This cover closes a toy drone's slide-in battery and must make upside-down insertion impossible. Datum: drone centre, ground; y toward the tail; mm.

- Tray: same outline, 27.2 wide, y −9 to 55, meeting at z 21.7. Its 3 mm screw bosses rise to z 24.75 at (±9.4, −5.6) and (0, 40).
- Screws: 1.4 × 5, heads 2.7 × 1.16, driven from above; nothing of them may stand above z 26.8.
- Bay roof at the tail: z 27, with a notch 3 wide and 1.8 high at x 3.5. The sill below the battery, its top at z 16.55, is plain. Farther in, a circuit board lies at z 28.2.
- Cell: 25 × 35 × 7.5, y −0.8 to 34.2, top z 26.1; it must not slide.
- Socket: nose 10.6 × 3.4 at y −9, body 12 × 3.4 from y −8 to −4.5, both standing on z 21.7, plugged from the front with some force.
- Light weight matters.
- 200,000 a year.

A rib on top does the keying. It is 0.8 mm wide, stands 1 mm above the lid at x 3.5 and passes the notch in the bay's roof. Turned over, it butts against the plain sill, so the contacts never meet the wrong way round. It ends at z 27.8, under the board.

The lid is injection-moulded PP with 0.7 mm walls, which keeps it light. The nose is chamfered by 0.9 mm to find the bay.

Two cross walls stand 0.3 mm from the cell's ends, so the soft pouch bears on flat faces. A window in the front wall shows the socket's nose. Ribs behind the socket take the plugging force, ribs above hold it down, and the wider socket body can't leave through the window.

Each screw head sinks in a 1.25 mm deep well, just below the surface. The wells' sleeves fit over the tray's bosses and line the halves up. Two 6.6 × 12.6 mm windows lighten the empty tail.

The model, in CadQuery:

```python
"""Battery lid."""

import math
import cadquery as cq

WALL = 1.0  # the cross walls are this much narrower than the case, so they end within its side walls
LOWER_WALL = 0.95
PACK_WALL = 0.7
RIB_DRAFT = 0.6
CORNER_R = 1.8
PLAY = 0.1  # a side, between mouldings
BELLY = 15.6
SEAM = 27
CLEAR_D = 1.7
SINK_D = 3.1
SINK_H = 1.25
BOSS_D = 3.0
PACK_W, PACK_FRONT, PACK_REAR, PACK_LEAD_IN, PACK_DRAFT = 27.2, -9, 55, 0.9, 2
PACK_LOW, PACK_HIGH = BELLY + LOWER_WALL + PLAY, SEAM - 2 * PLAY
PACK_SEAM = (PACK_LOW + PACK_HIGH) / 2
KEY_X = 3.5
KEY_SIZE = (0.8, 1)
KEY_END = 6
PACK_SCREWS = [(-9.4, -5.6), (9.4, -5.6), (0, 40)]
LID_WINDOW, LID_WINDOW_AT = (6.6, 12.6), (8.6, 42.5)  # two windows lighten the lid's empty tail
PACK_SEAT = PACK_HIGH - SINK_H
PACK_MEET, PACK_SPIGOT = PACK_SEAT - 0.8, 0.7
CELL_SIZE, CELL_FRONT, CELL_PLAY = (25, 35, 7.5), -0.8, 0.3
SOCKET_SIZE = (12, 4.5, 3.4)
SOCKET_NOSE_W = 10.6


def tan(degrees):
    return math.tan(math.radians(degrees))


def bosses(d, root, tip, angle=RIB_DRAFT):
    """Drafted round bosses or core pins at the screws, d across at their tips."""
    length = abs(tip - root)
    cone = cq.Solid.makeCone(d / 2 + length * tan(angle), d / 2, length, dir=cq.Vector(0, 0, tip - root))
    return (
        cq.Workplane("XY", origin=(0, 0, root))
        .pushPoints(PACK_SCREWS)
        .eachpoint(lambda loc: cone.moved(loc), True)
    )


def rib(at, size, root, tip, angle=RIB_DRAFT):
    """A drafted rib or slot, of that size in plan at its tip."""
    length = abs(tip - root)
    grow = 2 * length * tan(angle)
    body = cq.Workplane("XY").rect(size[0] + grow, size[1] + grow).extrude(length, taper=angle)
    if tip < root:
        body = body.mirror("XY")
    return body.translate((*at, root))


def pack_form(inset=0.0):
    """The upper half of the case from its seam to its flat face, its nose chamfered all round; or the room inside it."""
    half, front, rear = PACK_W / 2 - inset, PACK_FRONT + inset, PACK_REAR - inset
    lead_in = PACK_LEAD_IN - (2 - math.sqrt(2)) * inset
    r = CORNER_R - inset
    form = (
        cq.Workplane("XY", origin=(0, 0, PACK_SEAM))
        .moveTo(half - lead_in, front)
        .lineTo(half, front + lead_in)
        .lineTo(half, rear - r)
        .tangentArcPoint((half - r, rear), relative=False)
        .lineTo(-half + r, rear)
        .tangentArcPoint((-half, rear - r), relative=False)
        .lineTo(-half, front + lead_in)
        .lineTo(-half + lead_in, front)
        .close()
        .extrude(PACK_HIGH - inset - PACK_SEAM, taper=PACK_DRAFT)
    )
    # the sloping face over the nose lies on z = y + rise
    nose = PACK_FRONT + PACK_LEAD_IN + 2 * PLAY
    rise = PACK_HIGH - nose - math.sqrt(2) * inset
    y, z = PACK_FRONT - 1, PACK_HIGH + 1
    slope = cq.Workplane("YZ").polyline([(y, y + rise), (z - rise, z), (y, z)]).close().extrude(60, both=True)
    return form.cut(slope)


def partition(y, root, width=PACK_W - WALL):
    """A flat wall across the case, at one end of the pouch."""
    return rib((0, y), (width, PACK_WALL), root, PACK_SEAM)


CELL_STOPS = (CELL_FRONT - CELL_PLAY - PACK_WALL / 2, CELL_FRONT + CELL_SIZE[1] + CELL_PLAY + PACK_WALL / 2)

roof, socket_back, socket_top = PACK_HIGH - PACK_WALL / 2, PACK_FRONT + SOCKET_SIZE[1] + PLAY, PACK_SEAM + SOCKET_SIZE[2] + PLAY / 2

inside = partition(CELL_STOPS[0], roof).union(partition(CELL_STOPS[1], roof))
for side in (-1, 1):  # behind and over the socket
    x = side * (SOCKET_SIZE[0] - PACK_WALL) / 2
    inside = inside.union(
        rib((x, (socket_back + CELL_STOPS[0]) / 2), (PACK_WALL, CELL_STOPS[0] - socket_back), roof, PACK_SEAM)
    ).union(rib((x, socket_back - 1), (PACK_WALL, 3), roof, socket_top))
inside = inside.union(bosses(SINK_D + 2 * PACK_WALL + PLAY, roof, PACK_MEET - PACK_SPIGOT))
inside = inside.intersect(pack_form(PACK_WALL / 2))

start = PACK_FRONT + 2 * PLAY
key = rib(
    (KEY_X, (start + KEY_END) / 2),
    (KEY_SIZE[0], KEY_END - start),
    PACK_HIGH - PACK_LEAD_IN - PLAY,
    PACK_HIGH + KEY_SIZE[1],
)
screw_holes = (
    cq.Workplane("XY", origin=(0, 0, PACK_MEET))
    .pushPoints(PACK_SCREWS)
    .circle(CLEAR_D / 2)
    .extrude(PACK_HIGH - PACK_MEET)
)
windows = (
    cq.Workplane("XY", origin=(0, LID_WINDOW_AT[1], PACK_HIGH))
    .rarray(2 * LID_WINDOW_AT[0], 1, 2, 1)
    .rect(*LID_WINDOW)
    .extrude(-PACK_WALL)
    .edges("|Z")
    .fillet(CORNER_R)
)

lid = (
    pack_form()
    .union(key)
    .cut(pack_form(PACK_WALL))
    .cut(rib((0, PACK_FRONT), (SOCKET_NOSE_W + PLAY, 3), PACK_SEAM, socket_top, angle=1))
    .union(inside)
    .cut(bosses(SINK_D, PACK_HIGH + 1, PACK_SEAT))
    .cut(bosses(BOSS_D + 2 * PLAY, PACK_SEAM, PACK_MEET))
    .cut(screw_holes)
    .cut(windows)
)

result = lid
```
